Each front wheel of a street robot runs freely on a fixed stub axle; this part carries the wheel on its bearings.
- Datum: the wheel's mounting face, which is also the tyre's middle plane. Outboard is positive.
- Wheel: a 60 mm centring hole in an 8 mm disc, and four M10 screws, 20 mm long, on a 100 mm circle. The rim is 190 mm clear inside.
- Bearings: two sealed ball bearings, 20 x 47 x 14 mm, at -50 to -36 and at 2 to 16. A spacer on the axle sets their inner rings 38 mm apart, and a nut clamps them.
- Worst load: a kerb blow estimated at 5.7 kN in the tyre's middle plane.
- Rain and road salt.
- 120 a year.

The hub turns while the load stays still in direction, so the bearings' outer rings must be tight in it. Both seats are bored to 46.98 mm.

Only the inboard seat has a working shoulder. The outboard one stops 0.8 mm short of its ring, so the spacer alone sets the distance and tightening the nut does not squeeze the balls. The outboard bearing takes 43/52 of the kerb blow, about 4.7 kN.

The body is turned from S355 bar in two chuckings. A flange 124 mm across and 12 mm thick holds the four M10 threads, which the 20 mm screws fill after the 8 mm disc. A 59.9 mm spigot centres the wheel and houses the outboard bearing. Inboard the body is 62 mm across, which leaves a 7.5 mm wall round the other. Zinc plating keeps off the rust.

CAD program (FreeCAD, mm):

```python
"""Front hub."""

import math
import FreeCAD as App
import Part
from FreeCAD import Vector

WHEEL_PCD = 100
WHEEL_PILOT = 60
LEAD_IN = 0.5
TIGHT = 0.01
WHEEL_BEARING = (20, 47, 14, 28.6)  # 6204-2RS C3: bore, outside, width, inner ring
HUB_D, HUB_T, HUB_IN, HUB_OUT, HUB_SEAT = 124, 12, -50, 16, WHEEL_BEARING[1] - 2 * TIGHT  # N7
HUB_FLOAT = 0.8  # the outboard bearing is pressed home on the spacer, and stays so far off its shoulder


def polar(radius, degrees):
    return radius * math.cos(math.radians(degrees)), radius * math.sin(math.radians(degrees))


def bolt_circle(pcd, angles=(45, 135, 225, 315)):
    return [polar(pcd / 2, a) for a in angles]


def rod(d, z0, z1, at=((0, 0),)):
    """Cylinders along z, from z0 to z1."""
    return [Part.makeCylinder(d / 2, z1 - z0, Vector(x, y, z0)) for x, y in at]


def contour(start, *steps, inside=False):
    """Points (r, z) along steps (diameter, up to z), with a lead-in on each outer corner."""
    points, way = [], 1 if inside else -1
    for k, (d, end) in enumerate(steps):
        proud = [not 0 <= j < len(steps) or way * (steps[j][0] - d) >= 2 * LEAD_IN for j in (k - 1, k + 1)]
        points += [(d / 2 + way * LEAD_IN, start), (d / 2, start + LEAD_IN)] if proud[0] else [(d / 2, start)]
        points += [(d / 2, end - LEAD_IN), (d / 2 + way * LEAD_IN, end)] if proud[1] else [(d / 2, end)]
        start = end
    return points


def turned(outside, inside):
    """A round piece about z; outside and inside are (start, (diameter, up to z), ...)."""
    skin_points = contour(*outside)
    core = contour(*inside, inside=True)
    points = [Vector(r, 0, z) for r, z in skin_points + core[::-1]]
    profile = Part.Face(Part.makePolygon(points + points[:1]))
    return profile.revolve(Vector(0, 0, 0), Vector(0, 0, 1), 360)


FRONT_HUB = ((HUB_IN, (62, -HUB_T), (HUB_D, 0), (WHEEL_PILOT - 0.1, HUB_OUT)),
             (HUB_IN, (HUB_SEAT, HUB_IN + WHEEL_BEARING[2]), (41, HUB_OUT - WHEEL_BEARING[2] - HUB_FLOAT), (HUB_SEAT, HUB_OUT)))
WHEEL_BOLTS = bolt_circle(WHEEL_PCD)

hub = turned(*FRONT_HUB)
hub = hub.cut(rod(10, -HUB_T, 0, WHEEL_BOLTS))

result = hub
Part.show(result)
```
